This part closes the gap between a drive tray's front and the steel mouth of its bay, 106 × 26.5 mm, against radio noise. Gaps between earth contacts may be 10 mm at most, after 500 insertions.

Datum: the front face of the tray's plated steel wall, at its centre. The part is clamped there by a plastic bezel with two 2.5 mm screws at ±41.4 mm. Above and below, the bezel has seats 11.35 mm from mid-height, reaching 10.7 mm forward. Over each seat stand four bezel tabs, 2.3 mm wide, at ±18.4 and ±46 mm, from 8.1 mm forward. Steel guards 1.8 mm wide stand behind the wall at ±13.8 and ±41.4 mm, up to 12.7 mm from mid-height.

The rails' outer faces are at ±52.7 mm, with slots 4.1 × 5.4 mm centred 5.35 mm back and 6.3 mm above and below the middle. Air passes through 42 hexagons at 5 mm pitch, in 12 upright columns of 3 and 4 by turns, each centred on mid-height; the first, of 3, is 24.6 mm right, and the rest follow leftward 4.33 mm apart. Light passes at 31.2 and 33.8 mm right, 6.4 mm down. Right is as seen from behind the wall. Yearly need: 200,000.

Sliding entry rules out foam, which would shear, so the contacts are spring fingers, all in one piece with the panel. The material is 0.1 mm stainless 301, pierced, blanked and folded on a multi-slide.

Each row has 11 fingers, 7.4 mm wide with 1.8 mm between them. A finger runs forward on the bezel's seat, folds back and rises to a crest 13.8 mm from mid-height, which the mouth presses by 0.55 mm. Behind the crest it falls away at 20°, so the bay's edge rides up it on the way in. Fold radii are 0.4 mm, four thicknesses.

Notches 3 mm wide clear the bezel's tabs, and four slits in each row widen to 2.8 mm round the steel guards.

Two fingers at each side, 4.4 mm wide, leave 8.2 mm between them, the widest gap. Their crests stand 0.36 mm beyond the bay's wall line and lie over the rail's slots, so a finger pressed flush has room for its tip. The panel repeats the hexagons at 4 mm across flats, with a separate small window for each light.

The part in CadQuery (millimetres):

```python
"""EMI shield."""

from math import cos, radians, sin
import cadquery as cq

HEIGHT = 25.4
GAP = 103
SHEET = 1.2
OUTSIDE = GAP / 2 + SHEET
TOP = HEIGHT / 2
VENT_X, VENT_PITCH, VENT_COLUMNS, VENT_AF = 24.6, 5, 12, 4
VENTS = [(VENT_X - c * VENT_PITCH * cos(radians(30)), (r - 1 - c % 2 / 2) * VENT_PITCH)
         for c in range(VENT_COLUMNS) for r in range(3 + c % 2)]
SCREW_X = 41.4
SCREW_HOLE_D = 2.9
SCREWS = [(-SCREW_X, 0), (SCREW_X, 0)]
FOIL, FOIL_R, SEAT_DEPTH, SEAT_Y = 0.1, 0.4, 1.35, 10.7
SEAT_Z = TOP - SEAT_DEPTH
FINGERS, FINGER_PITCH, SLIT_W = 11, 9.2, 1.8
ROW_W = FINGERS * FINGER_PITCH - SLIT_W
SLITS = [(i + 1 - FINGERS / 2) * FINGER_PITCH for i in range(FINGERS - 1)]
GUARDS = SLITS[::3]
KEEPERS = [i * FINGER_PITCH for i in (-5, -2, 2, 5)]  # bezel tabs that hold a finger row down
FINGER = [(SEAT_Z - FOIL_R, -90, FOIL_R), (9, 168.5, FOIL_R), (7.1, 31.5, 2), (5.3, 0, 0)]
FOLD_Y = FOIL + FOIL_R + FINGER[1][0]
LOWER_SLIT = (0.9, 6.2)
NOTCH_W, NOTCH_Y, GUARD_SLIT_W, GUARD_SLIT_Y = 3, 4.5, 2.8, 1.2
PANEL_W, PANEL_H = GAP, 21
SIDE_FINGER = [(OUTSIDE - 0.6, -79, 0.6), (2.9, -41, 1), (1.2, 0, 0)]
SIDE_FINGER_W, SIDE_FINGER_Z = 4.4, 6.3
LAMP_X, LAMP_Z, LAMP_PITCH = 32.5, -6.4, 2.6
LAMPS = [LAMP_X - LAMP_PITCH / 2, LAMP_X + LAMP_PITCH / 2]
LIGHT_WINDOW = (1.4, 1.6)


def way(angle):
    return cq.Vector(cos(radians(angle)), sin(radians(angle)))


def front(y):
    """A workplane at y, with x across and z up."""
    return cq.Workplane("XZ", origin=(0, y, 0))


def folded(workplane, start, heading, legs, thickness):
    """The section of a bent strip, given along its middle line."""
    point = cq.Vector(*start)
    stops, bends = [(point, heading)], []
    for length, turn, radius in legs:
        point = point + way(heading) * length
        stops.append((point, heading))
        bends.append(None)
        if turn:
            # Halfway round the bend, then its end, each by its chord
            middle, end = [
                (point + way(heading + a / 2) * (2 * (radius + thickness / 2) * sin(radians(abs(a) / 2))),
                 heading + a)
                for a in (turn / 2, turn)
            ]
            bends.append(middle)
            stops.append(end)
            point, heading = end

    def edge(stop, side):
        p = stop[0] + way(stop[1] + 90) * (side * thickness / 2)
        return (p.x, p.y)

    # Out along the left side and back along the right
    outline = workplane.moveTo(*edge(stops[0], -1))
    for side, arcs, ends in ((1, bends, stops), (-1, bends[::-1], stops[::-1])):
        outline = outline.lineTo(*edge(ends[0], side))
        for bend, stop in zip(arcs, ends[1:]):
            if bend:
                outline = outline.threePointArc(edge(bend, side), edge(stop, side))
            else:
                outline = outline.lineTo(*edge(stop, side))
    return outline.close()


shield = folded(cq.Workplane("YZ"), (FOIL / 2, 0), 90, FINGER, FOIL).extrude(ROW_W / 2, both=True)

# Slits and notches in the upper run, then in the run that lies on the bezel
upper = cq.Workplane("XY", origin=(0, 0, SEAT_Z + FOIL + 0.01))
shield = (
    shield
    .cut(upper.pushPoints([(x, 0) for x in SLITS]).rect(SLIT_W, 2 * SEAT_Y).extrude(3))
    .cut(upper.pushPoints([(x, GUARD_SLIT_Y - SEAT_Y / 2) for x in GUARDS])
         .rect(GUARD_SLIT_W, SEAT_Y).extrude(3).edges("|Z").fillet(0.6))
    .cut(upper.pushPoints([(x, NOTCH_Y + SEAT_Y / 2) for x in KEEPERS])
         .rect(NOTCH_W, SEAT_Y).extrude(3).edges("|Z").fillet(0.6))
)
lower = cq.Workplane("XY", origin=(0, 0, SEAT_Z - 1))
shield = shield.cut(
    lower.pushPoints([(x, sum(LOWER_SLIT) / 2) for x in SLITS])
    .rect(SLIT_W, LOWER_SLIT[1] - LOWER_SLIT[0]).extrude(1.5).edges("|Z").fillet(0.3)
)
for places, width in ((SLITS, SLIT_W), (KEEPERS, NOTCH_W)):
    shield = shield.cut(
        lower.pushPoints([(x, FOLD_Y + 0.5) for x in places]).rect(width, 1).extrude(1.5)
    )

side_fingers = (
    folded(cq.Workplane("XY", origin=(0, 0, SIDE_FINGER_Z)), (0, FOIL / 2), 0, SIDE_FINGER, FOIL)
    .extrude(SIDE_FINGER_W / 2, both=True)
    .mirror("YZ", union=True)
)
shield = shield.union(side_fingers).mirror("XY", union=True)

panel = front(FOIL).rect(PANEL_W, PANEL_H).extrude(FOIL).edges("|Y").fillet(0.5)
holes = (
    front(FOIL)
    .pushPoints(VENTS).polygon(6, VENT_AF / cos(radians(30)))
    .pushPoints(SCREWS).circle(SCREW_HOLE_D / 2)
    .extrude(FOIL)
)
light_windows = (
    front(FOIL)
    .pushPoints([(x, LAMP_Z) for x in LAMPS]).rect(*LIGHT_WINDOW)
    .extrude(FOIL)
    .edges("|Y").fillet(0.3)
)

result = shield.union(panel).cut(holes).cut(light_windows)
```
